Lower half of a drone's plug-in battery case, which slides in from the tail. Datum: outer face of the body's tail wall (x 0, forward positive), that wall's top edge (z 0), centre line.

- Rails at y ±10.3 to ±11.4 leave z 0 to 11.3 free. The mouth is 24.6 mm wide.
- A plug waits at x 75.1.
- The tail wall, 0.9 thick, must hold the pack against a 5 N pull. One thumb frees it from below, through an opening 10.2 wide that runs to x 8.2. The belly's skin is at z −5.5.
- Inside: a cell 52.5 x 20.5 x 7, centred at x 33.4, and a charge board 12.9 x 21.6 x 0.8, centred at x 67.35. Both have their undersides at z 2.35.
- Sockets on the board face forward: 8 wide at y 5, 7.5 wide at y −5.
- A lid closes it at z 10.25, for good.

300,000 a year.

The latch decides this part. I mould it into the floor in ABS, so the case needs no spring. A tongue 16 mm wide, 15.5 long and 1.5 thick is cut free on three sides. Two barbs on it hang 0.75 mm below the tail wall's edge. A hollow key reaches down into the opening and stops, with its grip ridges, 0.5 mm short of the belly's skin, so it is not pressed by accident.

Lifting the barbs clear takes at most about 9 N if the root is rigid, at 19 MPa; the thin floor behind it gives, so I expect less, to be tested. The cell rests on ribs 0.7 mm above the tongue, which leaves it room to rise.

Walls and floor are 0.9 mm. Corner posts hold the cell, notches in the nose take the sockets, and a flange at the tail stops the pack. A ridge 0.3 mm high along the rim's sides and tail melts to weld on the lid ultrasonically.

CAD program (FreeCAD, mm):

```python
"""Battery tray. The origin is the drone's: x 0 lies 61.4 ahead of the tail wall's outer face, z 0 lies 18.05 below that wall's top edge."""

import FreeCAD as App
import Part
from FreeCAD import Vector
import math

SIDES = (1, -1)
WALL = 0.9
DRAFT = 0.6
PLAY = 0.15
SLIP = 0.1
REST = 0.05
REAR_Z = 21.0
ROOT_TOP = -3.0
ROOT_LOW = -7.5
LOW_SEAM = REAR_Z + ROOT_TOP + REST
BELLY = REAR_Z + ROOT_LOW - REST
NOSE_X = 62.5
HIP = [(-29.7, 18.8), (-38.0, 28.3), (-52.3, 26.8), (-61.4, 16.4)]  # rear shoulder
BOARD_THICK = 0.8
PACK_X, PACK_Y, PACK_LOW, PACK_HIGH, PACK_FLANGE_Y = (-NOSE_X, 13.5), 12.0, LOW_SEAM + PLAY, 11.0, 13.4
PACK_RIM = PACK_LOW + PACK_HIGH - WALL
DIRECTOR_WIDTH, DIRECTOR_HIGH, DIRECTOR_ANGLE = 0.4, 0.3, 60  # the energy director of the case's ultrasonic weld
CELL_X, CELL_SIZE, CELL_LIFT, CELL_PLAY = -28.0, (52.5, 20.5, 7.0), 1.3, 0.25  # lithium polymer pouch 702050 with its protection board folded on, placed to balance the nose
CELL_Z = PACK_LOW + WALL + CELL_LIFT
LATCH_ROOT = -45.0
LATCH_Y = 8.0
LATCH_THICK = 1.5
THUMB_X = (-60.5, -55.7)
THUMB_Y = 4.4
THUMB_LOW = BELLY - WALL + 0.8
CATCH_X, BARB, BARB_WIDTH = HIP[-1][0] + WALL + 0.2, 0.75, 1.5  # two barbs catch inside the body's tail wall
CHARGER_TOP = CELL_Z + BOARD_THICK
USB_Y = -5.0
USB_SIZE = (5.0, 7.5, 2.6)
POLE_Y = 5.0
SOCKET_SIZE = (6.0, 8.0, 5.0)


def both(half):
    """An outline from its left half."""
    return [*half, *[(x, -y) for x, y in half[::-1]]]


def flip(points, side):
    return [(x, side * y) for x, y in points]


def box(x0, x1, y0, y1):
    return [(x0, y0), (x1, y0), (x1, y1), (x0, y1)]


def polygon(points):
    """A closed wire through the points."""
    return Part.makePolygon([*points, points[0]])


def rounded(x0, x1, y0, y1, r, z):
    """A rectangular wire at height z, its corners rounded by r."""
    if r == 0:
        return polygon([Vector(x, y, z) for x, y in box(x0, x1, y0, y1)])
    centres = [(x1 - r, y1 - r), (x0 + r, y1 - r), (x0 + r, y0 + r), (x1 - r, y0 + r)]
    arcs = [Part.makeCircle(r, Vector(x, y, z), Vector(0, 0, 1), 90 * k, 90 * k + 90) for k, (x, y) in enumerate(centres)]
    edges = []
    for k, arc in enumerate(arcs):
        following = arcs[(k + 1) % 4]
        edges += [arc, Part.makeLine(arc.Vertexes[-1].Point, following.Vertexes[0].Point)]
    return Part.Wire(edges)


def prism(points, z0, z1):
    """Extrudes an outline from z0 to z1."""
    face = Part.Face(polygon([Vector(x, y, z0) for x, y in points]))
    return face.extrude(Vector(0, 0, z1 - z0))


def tapered(x0, x1, y0, y1, z0, z1, r=0, draft=DRAFT):
    """A block from z0 to z1 with its upright edges rounded by r at z0. It narrows toward z1, or widens if the draft is negative."""
    d = abs(z1 - z0) * math.tan(math.radians(draft))
    start = rounded(x0, x1, y0, y1, r, z0)
    end = rounded(x0 + d, x1 - d, y0 + d, y1 - d, r - d if r else 0, z1)
    return Part.makeLoft([start, end], True, True)


def across(profile, y0, y1):
    """Extrudes a side view (x, z) from y0 to y1."""
    face = Part.Face(polygon([Vector(x, y0, z) for x, z in profile]))
    return face.extrude(Vector(0, y1 - y0, 0))


def pack(inset, z0, z1, draft=DRAFT):
    return tapered(PACK_X[0] + inset, PACK_X[1] - inset, inset - PACK_Y, PACK_Y - inset, z0, z1, 1.6 - inset, draft)


def pack_ports():
    """The two windows in the pack's nose: y from and y to."""
    return [(y - size[1] / 2 - SLIP, y + size[1] / 2 + SLIP) for y, size in ((POLE_Y, SOCKET_SIZE), (USB_Y, USB_SIZE))]


def make_battery_tray():
    floor, ends = PACK_LOW + WALL, [CELL_X + way * (CELL_SIZE[0] / 2 + CELL_PLAY) for way in (-1, 1)]
    tray = pack(0, PACK_RIM, PACK_LOW)
    flange = tapered(PACK_X[0], HIP[-1][0] - REST, -PACK_FLANGE_Y, PACK_FLANGE_Y, PACK_RIM, PACK_LOW)  # the flange stops it at the tail
    tray = tray.fuse(flange).removeSplitter()
    tray = tray.cut(across([(PACK_X[1] - 0.6, PACK_LOW), (PACK_X[1], PACK_LOW), (PACK_X[1], PACK_LOW + 0.6)], -PACK_Y, PACK_Y))  # lead-in
    tray = tray.cut(pack(WALL, PACK_RIM, floor))

    # it runs along both sides and the tail, is drawn as moulded, and melts into the lid
    top, slope = PACK_RIM + DIRECTOR_HIGH, DIRECTOR_ANGLE / 2
    director = pack((WALL - DIRECTOR_WIDTH) / 2, PACK_RIM, top, slope)
    director = director.cut(pack((WALL + DIRECTOR_WIDTH) / 2, PACK_RIM, top, -slope))
    director = director.cut(tapered(PACK_X[1] - 2, PACK_X[1], -PACK_Y, PACK_Y, PACK_RIM, top, draft=-slope))
    tray = tray.fuse(director).removeSplitter()

    tray = tray.fuse(prism(box(THUMB_X[0], LATCH_ROOT, -LATCH_Y, LATCH_Y), floor, PACK_LOW + LATCH_THICK))  # the latch's tongue, and a pad across its root
    tray = tray.fuse(prism(box(LATCH_ROOT, LATCH_ROOT + 5, 0.6 - PACK_Y, PACK_Y - 0.6), floor, PACK_LOW + LATCH_THICK + 0.3))
    for side in SIDES:
        tray = tray.fuse(prism(flip(box(LATCH_ROOT + 1, PACK_X[1] - 0.6, 8.2, 8.2 + WALL), side), floor, CELL_Z))  # cell and charge board lie on these
        for x, way in zip(ends, (-1, 1)):  # corners for the cell
            y = CELL_SIZE[1] / 2 + CELL_PLAY
            corner = [(x, y - 1.5), (x, y), (x - 2 * way, y), (x - 2 * way, PACK_Y - 0.6), (x + way * WALL, PACK_Y - 0.6), (x + way * WALL, y - 1.5)]
            tray = tray.fuse(prism(flip(corner, side), floor, floor + 3))
    tray = tray.removeSplitter()

    for y0, y1 in pack_ports():
        tray = tray.cut(tapered(PACK_X[1] - 2, PACK_X[1] + 1, y0 - SLIP, y1 + SLIP, PACK_RIM, CHARGER_TOP - SLIP))
    tray = tray.cut(prism(both([(THUMB_X[0], LATCH_Y), (LATCH_ROOT, LATCH_Y), (LATCH_ROOT, LATCH_Y + WALL), (THUMB_X[0] - 0.9, LATCH_Y + WALL)]), PACK_LOW, floor))

    tray = tray.fuse(tapered(*THUMB_X, -THUMB_Y, THUMB_Y, PACK_LOW, THUMB_LOW))  # thumb key: pressed up 0.7, it frees the barbs
    tray = tray.cut(tapered(THUMB_X[0] + WALL, THUMB_X[1] - WALL, WALL - THUMB_Y, THUMB_Y - WALL, PACK_LOW + LATCH_THICK, THUMB_LOW + WALL))
    for k in (1, 2):
        x = THUMB_X[0] + k * (THUMB_X[1] - THUMB_X[0]) / 3
        tray = tray.fuse(tapered(x - 0.5, x + 0.5, WALL - THUMB_Y, THUMB_Y - WALL, THUMB_LOW, THUMB_LOW - 0.3, draft=30))
    for y in (-LATCH_Y, LATCH_Y - BARB_WIDTH):
        tray = tray.fuse(across([(CATCH_X, PACK_LOW), (CATCH_X, LOW_SEAM - BARB), (CATCH_X + 0.6, LOW_SEAM - BARB), (CATCH_X + 2.6, PACK_LOW)], y, y + BARB_WIDTH))
    return tray.removeSplitter()


result = make_battery_tray()
Part.show(result)
```
